A closed housing is needed on the front of a tool changer's arm, over a sprung lock pin. Height zero is the arm's front face, on the pin's axis.
- The pin's bore in the anodised aluminium arm opens at 27 mm, and its first 1.5 mm are free to centre the housing.
- The pin's head is 23.93 mm across with its top at −6 at rest. It must be able to rise 12 mm and then meet a stop. Two 3 mm vents through the head let air and coolant out of the housing as it rises.
- An 8.5 mm stem stands 14 mm above the head, inside a spring 12 mm across. The spring needs 58 mm of length at rest, and pushes with 29 to 51 N.
- The shaft's clamping ring, 75 mm across and 20.5 mm high, has its axis 54.6 mm away.
- At the end of the arm's stroke, the machine's cover is 64 mm above the face.
- The arm can be tapped M5, 9.5 mm deep.
- It sits in coolant and must come off for service. Yearly need: 600.

The load is only a spring's 51 N, while coolant is always there. Free-cutting brass suits that: it turns quickly from bar and needs no coating. Wet brass does corrode bare aluminium, though. The arm's anodising guards its face, and the flange must go on with a thin film of non-hardening sealant, to keep coolant out of the joint where that coat gets scratched. The flange is drilled and scalloped on the mill.

The inside has two steps. A 24.5 mm bore takes the pin's head and ends at height 6, which is the stop after 12 mm of travel. Above it a 13 mm bore guides the spring up to a floor at 52, giving the 58 mm. The wide bore ends within the 8 mm flange, so the barrel can be just 25 mm across and still have 6 mm of wall. Its top is at 55, 9 mm under the cover.

A 1.3 mm pilot centres the cup in the arm's bore. The 45 mm flange would run into the clamping ring, so a scallop of 38.5 mm radius leaves 1 mm. Two M5 screws sit 18 mm either side of the axis, square to the line toward the shaft, where the scallop leaves the flange whole.

The model, in build123d:

```python
"""Spring cup."""

from math import hypot
from build123d import *

RUN_FIT = 0.04
CLEAR = {3: 3.4, 5: 5.5, 6: 6.6, 8: 9}
PLUNGER_Y = 18
LOCK_X = 51.5
LOCK_Z = -26.5  # underside of the pin's head, at rest
LOCK_HEAD_L = 20.5
LOCK_TRAVEL = 12
LOCK_BUSH_D = 27
CUP_D, CUP_H, CUP_FLANGE_D, CUP_FLANGE_T = 25, 55, 45, 8
CUP_EDGE, CUP_ROOT_R = 0.7, 1
CUP_M = 5
CUP_SCREW_R = 18
CUP_DISTANCE = hypot(LOCK_X, PLUNGER_Y)
SCALLOP_R = 38.5  # clears the shaft's clamping ring
PILOT_L, PILOT_EDGE = 1.3, 0.4  # centres it in the mouth of the pin's bore
CUP_BORE_D, CUP_SPRING_D, CUP_FLOOR_Z = 24.5, 13, 52
LOCK_SEAT_Z = LOCK_Z + LOCK_HEAD_L
CUP_STEP_Z = LOCK_SEAT_Z + LOCK_TRAVEL
CUP_HOLES = [(0, CUP_SCREW_R), (0, -CUP_SCREW_R)]


def corners(sketch, *points):
    """The vertices of a sketch that lie nearest to these points."""
    return [sketch.vertices().sort_by_distance((*point, 0))[0] for point in points]


pilot, flange, barrel = (LOCK_BUSH_D - RUN_FIT) / 2, CUP_FLANGE_D / 2, CUP_D / 2
with BuildPart() as cup:
    with BuildSketch(Plane.XZ) as half:
        Polygon((CUP_BORE_D / 2, -PILOT_L), (pilot, -PILOT_L), (pilot, 0), (flange, 0), (flange, CUP_FLANGE_T), (barrel, CUP_FLANGE_T),
                (barrel, CUP_H), (0, CUP_H), (0, CUP_FLOOR_Z), (CUP_SPRING_D / 2, CUP_FLOOR_Z), (CUP_SPRING_D / 2, CUP_STEP_Z),
                (CUP_BORE_D / 2, CUP_STEP_Z), align=None)
        chamfer(corners(half, (flange, CUP_FLANGE_T), (barrel, CUP_H)), CUP_EDGE)
        chamfer(corners(half, (pilot, -PILOT_L), (CUP_BORE_D / 2, -PILOT_L), (CUP_SPRING_D / 2, CUP_STEP_Z)), PILOT_EDGE)
        fillet(corners(half, (barrel, CUP_FLANGE_T)), CUP_ROOT_R)
    revolve(axis=Axis.Z)
    with Locations((-CUP_DISTANCE, 0)):
        Hole(SCALLOP_R)
    with Locations(*CUP_HOLES):
        Hole(CLEAR[CUP_M] / 2)

result = cup.part
```
